Under the dial of an indexing table stand eight studs, each with a roller that follows a hardened barrel cam in oil at up to 0.5 m/s; at rest, two neighbouring rollers lock the dial by gripping a straight rib of the cam from both sides without play. Measured up from the top of the stud's 34 mm head, the dial's underside lies at 23.5 mm and the rib's flat flank runs from 1.6 mm below that level to 21.3 mm above it, while the roller turns on a needle cage of 26 x 30 x 22 mm; the two studs are 80.746 mm apart, the rib is 40.770 mm thick, and each roller needs 0.012 mm of preload on it. Ribs vary slightly from cam to cam, one roller takes up to 6.2 kN square to its axis, and 4,800 rollers are needed a year.

The studs and the rib set the diameter: (80.746 - 40.770) / 2 + 0.012 gives a radius of 20 mm, so the roller is 40 mm across. Because the ribs vary and the preload is only 0.012 mm, the eight rollers of a table are ground last, as a set, to the measured ribs of their cam.

The needles run directly in the 30 mm bore, which leaves a wall of 5 mm. That calls for a hard surface inside and out, so the roller is turned from 100Cr6, hardened to 60 HRC and ground.

It is 23.3 mm long and has 0.2 mm of end play between head and dial. The outer edges have 0.8 mm chamfers, which leave 20.5 mm of contact with the rib. There 6.2 kN gives about 745 MPa, low for this steel. The bore's chamfers are only 0.3 mm, so a ring 1.7 mm wide still rests on the stud's head.

The model, in build123d:

```python
"""Roller. The eight are ground last, as a set, to the measured ribs of their cam, and so get their preload"""

from build123d import *

DIAL_FOOT_Z = 140
ROLLER_D = 40
ROLLER_BORE = 30
ROLLER_Z = 116.5
ROLLER_PLAY = 0.2
ROLLER_L, ROLLER_EDGE = DIAL_FOOT_Z - ROLLER_Z - ROLLER_PLAY, 0.8
HOLE_EDGE = 0.3


def outline(*points, plane=Plane.XZ):
    """A closed profile; on XZ it is (radius, height), to be revolved. A third number rounds that corner."""
    with BuildSketch(plane) as profile:
        with BuildLine():
            Polyline(*[point[:2] for point in points], close=True)
        make_face()
        for u, v, radius in (point for point in points if len(point) == 3):
            fillet(profile.vertices().sort_by_distance((u, v, 0))[0], radius)
    return profile.sketch


def ring(bore, d, low, high, edge=0, lead_in=0):
    """The profile of a ring, with chamfers outside and in the bore."""
    rim = [(d / 2 - edge, low), (d / 2, low + edge), (d / 2, high - edge), (d / 2 - edge, high)] if edge else [(d / 2, low), (d / 2, high)]
    hole = [(bore / 2 + lead_in, high), (bore / 2, high - lead_in), (bore / 2, low + lead_in), (bore / 2 + lead_in, low)] if lead_in else [(bore / 2, high), (bore / 2, low)]
    return outline(*rim, *hole)


with BuildPart() as roller:
    revolve(ring(ROLLER_BORE, ROLLER_D, 0, ROLLER_L, ROLLER_EDGE, HOLE_EDGE), Axis.Z)

result = roller.part
```
